- Forearm of a 210 kg welding robot. Datum: elbow axis; x forward, y left, z up, mm.
- Elbow reducer: body 310, flange at y −115, 16 M12 on 340. Its motor: y 62, spigot 180, four M12 on 215.
- Wrist: face at x 590, centre z −55, spigot 185, 20 M10 on 212.
- Three wrist motors: wall at x −220, z 110, −55 and −220; spigots 130, four M10 on 165. The outer two drive belts and have flanges slotted by 4.
- The belts turn nested shafts on z −55, carried by a 95 × 18 bearing at x −150.
- Stop buffers, M16, 222 from the elbow at −4° and 40°, facing right: 50 kN.
- Smaller mounts: a 68 × 8 seal behind the elbow reducer; four M10 on top for the hose guide; two M8 each for the media plate (x 300), the hose bar (x 400) and a cable clamp (x −172); one M12 for the zeroing gauge at x 22, z −280.
- Load: 2,060 N at x 1,570, and a 110 kg wrist near x 950.
- IP65. Elbow torque is short, so weight counts. Belts need inspection.
- 1,500 a year.

The elbow has no torque to spare, so I use A356, at well under half the weight of iron. The shape is a closed tube with machined faces on four sides, and 1,500 a year pays for patterns. It is sand cast on its side round a long core.

General walls are 13 mm. At x 436 the moment is about 2.9 kN m; even a round tube of 232 mm with that wall sees only 6 MPa, so stiffness and casting set the wall. The core's side opening there lies at mid-height, where bending stress is least.

The elbow motor sits on a 16 mm wall. Its screws get 24 mm bosses, for two diameters of thread. The stop buffers stand on a 42 mm ledge, which ties them to the reducer's cup so that the 50 kN doesn't bend a thin wall. The core leaves this ledge whole inside the tube. A 90 mm pad behind the lower buffer would end 2 mm short of a 350 mm cup and hang on about 20 mm of wall, and it would meet a 368 mm cup over a width of only 44 mm. The cup is 368 mm across inside the tube because the M12 holes on 340 reach 352: at 350 the front ones would break out by 1 mm, and 368 leaves 8 mm outside the threads. Against the pad and the smaller cup, this costs about 0.8 kg.

The outer wrist motors' seats are bored 134 mm, 4 mm over their spigots. The motors slide to tension the belts, and two 60 × 40 mm windows show them.

The part in build123d (millimetres):

```python
"""Arm housing."""

import math
from bisect import bisect
from functools import cache
from itertools import accumulate
from typing import NamedTuple
from build123d import *

WAYS = {"+X": (1, 0, 0), "-X": (-1, 0, 0), "+Y": (0, 1, 0), "-Y": (0, -1, 0), "+Z": (0, 0, 1), "-Z": (0, 0, -1)}
PITCH = {3: 0.5, 4: 0.7, 5: 0.8, 6: 1, 8: 1.25, 10: 1.5, 12: 1.75, 16: 2, 20: 2.5, 24: 3}
REAMING = 0.3  # a reamed hole is drilled so much smaller, and 1 deeper
CENTRE = [(0, 0)]


def face(way, x=0, y=0, z=0):
    """The plane through a point that looks along an axis."""
    return Plane((x, y, z), WAYS["+Y" if "X" in way else "+X"], WAYS[way])


def polar(radius, angle):
    return radius * math.cos(math.radians(angle)), radius * math.sin(math.radians(angle))


def circle(d, count, first=0):
    return [polar(d / 2, first + 360 * k / count) for k in range(count)]


class Holes(NamedTuple):
    """Holes that go down from a plane. With tap, d is the thread and tap its length; sink is a counterbore."""
    plane: Plane
    spots: list
    d: float
    depth: float
    tap: float = 0
    sink: tuple = None
    reamed: bool = False
    fine: float = 0

    @property
    def pitch(self):
        return self.fine or PITCH[self.d]

    @property
    def drill(self):
        return round(self.d - self.pitch + 0.001, 1) if self.tap else self.d - REAMING * self.reamed


class Seat(NamedTuple):
    """A round machined face or bore that rises from its floor. Inside hole the floor is open; lead is its lead-in."""
    plane: Plane
    d: float
    height: float
    hole: float = 0
    lead: float = 0


class Flat(NamedTuple):
    """A machined pad: what stands over this rectangle is cut away."""
    plane: Plane
    length: float
    width: float
    height: float


class Notch(NamedTuple):
    """The V-notch, along the plane's x, into which a gauge's pin drops at the zero of an axis."""
    plane: Plane
    length: float
    depth: float = 2


def tapped(plane, spots, d, length, fine=0):
    return Holes(plane, spots, d, length + 3 * (fine or PITCH[d]), length, fine=fine)


class Reducer(NamedTuple):
    """A cycloidal reducer along z from its carrier's face. Screws are (circle, count, thread); shield is the bore of an end shield; dowels lie in the carrier's face."""
    length: float
    body: float
    start: float
    rim: float
    rim_from: float
    rim_to: float
    hub: float
    bore: float
    rim_screws: tuple
    hub_screws: tuple
    ratio: float
    kg: float
    two_stage: bool = True
    shield: float = 0
    dowels: tuple = ()


class Motor(NamedTuple):
    """A servomotor along z from its flange; the shaft points to -z and the sockets stand on +x."""
    side: float
    length: float
    spigot: float
    circle: float
    screw: float
    shaft: float
    collar: float
    reach: float
    key: float
    kg: float


ARM_DROP = 55
STOCK = 3  # machining stock on castings
ALLOY_FIT = 0.035
A3_GEAR = Reducer(120, 310, 10, 370, 45, 70, 260, 50, (340, 16, 12), (205, 12, 16), 215, 55)
A4_GEAR = Reducer(120, 185, 4, 242, 78, 110, 156, 58, (212, 20, 10), (124, 12, 12), 141, 22, False, dowels=(polar(64, 15),))
MAIN_MOTOR = Motor(192, 200, 180, 215, 12, 32, 5, 58, 10, 26)
WRIST_MOTOR = Motor(155, 180, 130, 165, 10, 24, 20, 64, 8, 13)
CLAMP_SPOTS = [(-29, 0), (29, 0)]


def rim_spots(gear):
    if gear is A4_GEAR:  # five groups of three, with a single screw between them
        return [polar(gear.rim_screws[0] / 2, 9 + 72 * k + step) for k in range(5) for step in (-12, 0, 12, 36)]
    return circle(*gear.rim_screws[:2])


def motor_spots(motor):
    return circle(motor.circle, 4, 45)


def clamp_holes(plane):
    return tapped(plane, CLAMP_SPOTS, 8, 15)


A3_FACE = -185
A3_GAUGE = face("+Y", 22, -98, -280)
ARM_REAR, ARM_FRONT, ARM_WALL, MOTOR_PITCH, A3_MOTOR_Y, A3_RIM, A3_FLOOR, BULKHEAD = -220, 590, 13, 165, 62, A3_FACE + A3_GEAR.rim_to, -62, -150
ARM_ROWS = [(ARM_REAR - STOCK, -310, 198, -86, 86, 7), (-130, -303, 192, -88, 90, 6), (0, -256, 168, -92, 98, 4), (130, -222, 132, -100, 106, 3),
            (260, -200, 96, -110, 112, 2.3), (400, -180, 68, -114, 114, 2), (500, -172, 61, -116, 116, 2), (570, -172, 62, -117, 117, 2)]
A3_SEAT_T, A3_BOSS_T, A3_BOSS_D = 16, 24, 28  # the wall under the A3 motor, and the bosses of its screws
A3_BUFFERS = [polar(222, angle) for angle in (-4, 40)]
STOP_LEDGE, STOP_LEDGE_T = [(170, 58), (235, 44), (235, 36), (265, 4), (265, -12), (170, -26)], 42  # radius, angle; it runs from the reducer's cup to both buffers' bosses, and the core leaves it whole inside the tube
GUIDE_TILT = 7
GUIDE_FOOT = 192
GUIDE_FACE = Plane(Rot(0, GUIDE_TILT, 0) * Pos(0, 0, GUIDE_FOOT))
POST_SPOTS = [(x, y) for x in (212, -172) for y in (-33, 33)]
MEDIA_FACE = face("+X", 300)
MEDIA_SPOTS = [(148, -5), (148, -105)]
BAR_FACE = face("+Z", 400, 0, 78)
BAR_SPOTS = [(0, -22), (0, 22)]
REAR_CLAMP = Plane((-172, 96, 120), (0, 0, 1), (0, 1, 0))
CORE_FACE, CORE_CAP = face("+Y", 436, 117, -ARM_DROP), (100, 0, 10)
BELT_WINDOWS, WINDOW, HATCH, HATCH_SPOTS = [Plane((-180, 96, z), (0, 0, 1), (0, 1, 0)) for z in (18, -138)], (60, 40), (94, 56), [(-39, 0), (39, 0)]


def along_arm(way, x, z=0):
    return face(way, x, 0, z - ARM_DROP)


WRIST_MOTORS = {"A4": MOTOR_PITCH, "A5": 0, "A6": -MOTOR_PITCH}
MOTOR_FLOAT = 4  # the A4 and A6 motors slide on slotted flanges: in to take their belts, out to tension them
RETAINER_TAPS, RETAINER_FACE_D = tapped(along_arm("-X", BULKHEAD), circle(108, 2, 60), 6, 13), 20  # two wide washers hold the tube bearing's outer ring in its seat
ARM_CUTS = {
    "A3 face": Seat(face("-Y", y=A3_RIM), 384, STOCK, 296),
    "A3 seat": Seat(face("-Y", y=A3_FLOOR), A3_GEAR.body, A3_FLOOR - A3_RIM, 50, 1),
    "A3 seal seat": Seat(face("-Y", y=A3_FLOOR + 8), 68, 8, 50, 0.5),
    "A3 screws": tapped(face("-Y", y=A3_RIM), rim_spots(A3_GEAR), 12, 28),
    **{f"buffer face {k + 1}": Seat(face("-Y", x, A3_RIM, z), 56, STOCK) for k, (x, z) in enumerate(A3_BUFFERS)},
    "buffers": tapped(face("-Y", y=A3_RIM), A3_BUFFERS, 16, 28),
    "A3 motor face": Seat(face("+Y", y=A3_MOTOR_Y), 250, STOCK, 70),
    "A3 motor seat": Seat(face("+Y", y=A3_MOTOR_Y - 6), MAIN_MOTOR.spigot, 6, 70, 1),
    "A3 motor screws": tapped(face("+Y", y=A3_MOTOR_Y), motor_spots(MAIN_MOTOR), 12, 28),
    "core hole face": Seat(CORE_FACE, CORE_CAP[0] + 20, STOCK, 80),
    "core hole": Seat(CORE_FACE.offset(-CORE_CAP[2] - 1), CORE_CAP[0], CORE_CAP[2] + 1, 80, 1),
    "clamp pad": Flat(REAR_CLAMP, 100, 50, STOCK),
    "clamp screws": clamp_holes(REAR_CLAMP),
    **{f"hatch pad {k + 1}": Flat(plane, HATCH[0] + 8, HATCH[1] + 8, STOCK) for k, plane in enumerate(BELT_WINDOWS)},
    **{f"hatch screws {k + 1}": tapped(plane, HATCH_SPOTS, 5, 11) for k, plane in enumerate(BELT_WINDOWS)},
    "wrist face": Seat(along_arm("+X", ARM_FRONT), 250, STOCK, 170),
    "wrist seat": Seat(along_arm("+X", ARM_FRONT - 12), A4_GEAR.body, 12, 170, 1),
    "wrist screws": tapped(along_arm("+X", ARM_FRONT), rim_spots(A4_GEAR), 10, 23),
    "motor wall": Flat(along_arm("-X", ARM_REAR), 200, 540, STOCK),
    **{f"{axis} motor seat": Seat(along_arm("-X", ARM_REAR + 18, z), WRIST_MOTOR.spigot + MOTOR_FLOAT * bool(z), 18, 120, 1) for axis, z in WRIST_MOTORS.items()},
    **{f"{axis} motor screws": tapped(along_arm("-X", ARM_REAR, z), motor_spots(WRIST_MOTOR), 10, 20) for axis, z in WRIST_MOTORS.items()},
    **{f"retainer face {k}": Seat(Plane(RETAINER_TAPS.plane.location * Pos(*spot)), RETAINER_FACE_D, STOCK) for k, spot in enumerate(RETAINER_TAPS.spots, 1)},
    "bearing seat": Seat(along_arm("-X", BULKHEAD + 18), 95 - ALLOY_FIT, 18, 82, 0.5)}
ARM_JIG = [tapped(GUIDE_FACE, POST_SPOTS, 10, 20), tapped(MEDIA_FACE, MEDIA_SPOTS, 8, 16), tapped(BAR_FACE, BAR_SPOTS, 8, 16), tapped(A3_GAUGE, CENTRE, 12, 26), RETAINER_TAPS]


def spin(section, plane=Plane.XY, mode=Mode.ADD, smooth=()):
    """Revolves (radius, height) points about the plane's normal; smooth continues them as a spline."""
    with BuildSketch(Plane(plane.origin, plane.x_dir, -plane.y_dir)) as sketch:
        with BuildLine():
            if smooth:
                Polyline(smooth[-1], *section, smooth[0])
                Spline(*smooth)
            else:
                Polyline(*section, close=True)
        make_face()
    return revolve(sketch.sketch, Axis(plane.origin, plane.z_dir), mode=mode)


def disc(plane, d, height, bore=0, mode=Mode.ADD, spots=CENTRE):
    with BuildSketch(plane) as sketch:
        with Locations(*spots):
            Circle(d / 2)
            if bore:
                Circle(bore / 2, mode=Mode.SUBTRACT)
    return extrude(sketch.sketch, height, dir=plane.z_dir, mode=mode)


def block(plane, length, width, height, radius=0, mode=Mode.ADD, taper=0, spots=CENTRE):
    with BuildSketch(plane) as sketch:
        with Locations(*spots):
            RectangleRounded(length, width, radius) if radius else Rectangle(length, width)
    return extrude(sketch.sketch, height, taper=taper, mode=mode)


def slab(plane, outline, height, radius=0, mode=Mode.ADD):
    with BuildSketch(plane) as sketch:
        with BuildLine():
            Polyline(*outline, close=True)
        make_face()
        if radius:
            fillet(sketch.vertices(), radius)
    return extrude(sketch.sketch, height, dir=plane.z_dir, mode=mode)


def pad(plane, length, width, depth, stock=0):
    """A cast pad that reaches from its face down into the wall."""
    down = Plane(plane.offset(stock).origin, plane.x_dir, -plane.z_dir)
    return block(down, length, width, depth + stock, min(length, width) / 3, taper=-2)


def cutter(cut):
    """What a machining feature takes away."""
    with BuildPart() as tool:
        if isinstance(cut, Flat):
            block(Plane.XY, cut.length, cut.width, cut.height + 1, 10)
        elif isinstance(cut, Notch):
            slab(Plane.YZ.offset(-cut.length / 2), [(0, -cut.depth), (cut.depth + 1, 1), (-cut.depth - 1, 1)], cut.length)
            for end in (-cut.length / 2, cut.length / 2):
                spin([(0, -cut.depth), (cut.depth + 1, 1), (0, 1)], Plane((end, 0, 0), (0, 1, 0), (0, 0, 1)))
        elif isinstance(cut, Seat):
            r, top = cut.d / 2, cut.height
            wall = [(r, top - cut.lead), (r + cut.lead + 0.5, top + 0.5)] if cut.lead else [(r, top + 0.5)]
            spin([(0, 0), (r, 0), *wall, (0, top + 0.5)])
        else:
            r, core = cut.d / 2, cut.drill / 2
            mouth = [(cut.sink[0] / 2, 1), (cut.sink[0] / 2, -cut.sink[1]), (r, -cut.sink[1])] if cut.sink else [(r, 1)]
            sized = cut.depth - 1 if cut.reamed else cut.tap
            step = [(r, -sized), (core, -sized)] if sized else []
            spin([(0, 1), *mouth, *step, (core, -cut.depth), (0, -cut.depth - core * math.tan(math.radians(20)))])
    return [tool.part.moved(cut.plane.location * Pos(*spot)) for spot in (cut.spots if isinstance(cut, Holes) else CENTRE)]


def machine(*cuts):
    add([tool for cut in cuts for tool in cutter(cut)], mode=Mode.SUBTRACT)


def section(x, y0, y1, z0, z1, n, half):
    """A full oval across x, or the half that stands on z0. n: 2 an ellipse, 6 nearly square."""
    y, wide, mid, edges = (y0 + y1) / 2, (y1 - y0) / 2, z0 if half else 0, []
    for high in (z1 - mid, z0 - mid):
        if abs(high) < 1e-6:
            edges.append(Edge.make_line((x, y1, mid), (x, y0, mid)))
            continue
        lean = math.tan(math.radians(1.5)) * abs(high)
        turns = [k * math.pi / 400 for k in range(401)]
        rise = [abs(math.sin(t)) ** (2 / n) if 0 < k < 400 else 0 for k, t in enumerate(turns)]
        fine = [Vector(x, y + (wide - lean * r) * math.copysign(abs(math.cos(t)) ** (2 / n), math.cos(t)), mid + high * r) for t, r in zip(turns, rise)]
        run = [0, *accumulate((b - a).length for a, b in zip(fine, fine[1:]))]
        spots = [(bisect(run, s := run[-1] * k / 16) - 1, s) for k in range(1, 16)]
        points = [fine[0], *(fine[i] + (fine[i + 1] - fine[i]) * ((s - run[i]) / (run[i + 1] - run[i])) for i, s in spots), fine[-1]]
        ways = [Vector(0, -lean, way * high).normalized() * (run[-1] / 16) for way in (1, -1)]
        edges.append(Edge.make_spline(points, ways, parameters=list(range(17)), scale=False))
    return Wire(edges)


def even(rows, count=18):
    """Rows at even steps, on curves that pass through the given ones and never overshoot them."""
    steps = [math.hypot(b[0] - a[0], max(abs(v - u) for u, v in zip(a[1:5], b[1:5]))) for a, b in zip(rows, rows[1:])]
    rates = [[(v - u) / h for u, v in zip(a, b)] for a, b, h in zip(rows, rows[1:], steps)]
    slopes = [rates[0], *([2 * p * q / (p + q) if p * q > 0 else 0 for p, q in zip(a, b)] for a, b in zip(rates, rates[1:])), rates[-1]]
    out = []
    for i in range(count):
        s, k = i * sum(steps) / (count - 1), 0
        while k < len(steps) - 1 and s > steps[k]:
            s, k = s - steps[k], k + 1
        t, h = s / steps[k], steps[k]
        out.append([(1 + 2 * t) * (1 - t) ** 2 * a + t * (1 - t) ** 2 * h * p + t * t * (3 - 2 * t) * b + t * t * (t - 1) * h * q
                    for a, b, p, q in zip(rows[k], rows[k + 1], slopes[k], slopes[k + 1])])
    return out


def body(rows, wall=0, half=False, at=Plane.XY):
    """A smooth solid along x through rows; with wall, the room inside it."""
    def slope(k, i):
        a, b = rows[max(k - 1, 0)], rows[min(k + 1, len(rows) - 1)]
        return (b[i] - a[i]) / (b[0] - a[0])
    inner = [(r[0], *(r[i] + wall * math.hypot(1, slope(k, i)) * (1 if i % 2 else -1) for i in range(1, 5)), r[5]) for k, r in enumerate(rows)]
    return Solid.make_loft([at * section(*row, half) for row in even(inner)])


@cache
def arm_room():
    """Belt room, shaft tunnel and tube of the arm, between the cups of the A3 reducer and motor."""
    with BuildPart() as room:
        add(body(ARM_ROWS, ARM_WALL, at=Plane.XZ))
        block(along_arm("+X", ARM_REAR + 17), 400, 700, 545 - ARM_REAR - 17, mode=Mode.INTERSECT)
        disc(face("-Y", y=A3_FLOOR + 12), 368, 100, mode=Mode.SUBTRACT)  # the reducer's cup, 8 outside the threads of its screws
        slab(face("+Y", y=A3_RIM + STOCK), [polar(radius, -angle) for radius, angle in STOP_LEDGE], STOP_LEDGE_T, mode=Mode.SUBTRACT)  # ledge of the stop buffers
        disc(face("+Y", y=A3_MOTOR_Y - A3_SEAT_T), 280, 100, mode=Mode.SUBTRACT)
        disc(face("+Y", y=A3_MOTOR_Y - A3_BOSS_T), A3_BOSS_D, A3_BOSS_T, mode=Mode.SUBTRACT, spots=motor_spots(MAIN_MOTOR))
        block(along_arm("+X", BULKHEAD), 300, 130, 24, mode=Mode.SUBTRACT)
        disc(RETAINER_TAPS.plane, RETAINER_FACE_D - 2, STOCK, mode=Mode.SUBTRACT, spots=RETAINER_TAPS.spots)
        disc(along_arm("+X", BULKHEAD - 5), 86, 34)
    return room.part


@cache
def cast_arm_housing():
    with BuildPart() as arm:
        add(body(ARM_ROWS, at=Plane.XZ))
        spin([(0, 520), (112, 520), (121, 548), (121, ARM_FRONT + STOCK), (0, ARM_FRONT + STOCK)], along_arm("+X", 0))
        spin([(0, A3_RIM - STOCK), (186, A3_RIM - STOCK), (188, -74), (160, -30), (0, -30)], face("+Y"))
        spin([(0, 40), (146, 40), (140, 98), (135, 103), (0, 103)], face("+Y"))
        for x, z in A3_BUFFERS:
            spin([(0, A3_RIM - STOCK), (22, A3_RIM - STOCK), (25, -78), (0, -78)], face("+Y", x, 0, z))
        slab(face("+Y", y=A3_RIM + STOCK), [polar(radius, -angle) for radius, angle in STOP_LEDGE], STOP_LEDGE_T)
        # Bosses of the hose guide, lugs of the media plate and the gauge, pads
        for x, y in POST_SPOTS:
            spin([(0, 0), (16, 0), (21, -(84 if x > 0 else 40)), (0, -(84 if x > 0 else 40))], Plane(GUIDE_FACE.location * Pos(x, y)))
        slab(MEDIA_FACE, [(90, 30), (166, 12), (166, -122), (90, -140)], -24, 10)
        slab(A3_GAUGE, [(-50, -105), (70, -105), (62, -10), (18, 26), (-26, 22)], -20, 14)
        block(face("+Y", 30, -112, -198), 100, 40, 70, 14)
        spin([(0, STOCK), (57, STOCK), (62, -28), (0, -28)], CORE_FACE)
        disc(CORE_FACE.offset(5), CORE_CAP[0] - 2 * STOCK, -40, mode=Mode.SUBTRACT)
        pad(BAR_FACE, 34, 76, 24)
        pad(REAR_CLAMP, 84, 30, 22, STOCK)
        for plane in BELT_WINDOWS:
            pad(plane, *HATCH, 16, STOCK)
            block(plane.offset(5), *WINDOW, -32, 12, Mode.SUBTRACT)
        add(arm_room(), mode=Mode.SUBTRACT)
        # Cored openings
        spin([(0, -130), (152, -130), (152, A3_FLOOR - STOCK), (29, A3_FLOOR - STOCK), (29, 0), (38, 0), (38, A3_MOTOR_Y + STOCK), (126, A3_MOTOR_Y + STOCK), (129, 120), (0, 120)], face("+Y"), Mode.SUBTRACT)
        disc(along_arm("+X", 530), 176, 80, mode=Mode.SUBTRACT)
        disc(along_arm("+X", ARM_REAR - 10), 124, 30, mode=Mode.SUBTRACT, spots=[(0, z) for z in WRIST_MOTORS.values()])
    return arm.part


with BuildPart() as arm:
    add(cast_arm_housing())
    machine(*ARM_CUTS.values(), *ARM_JIG)

result = arm.part
```
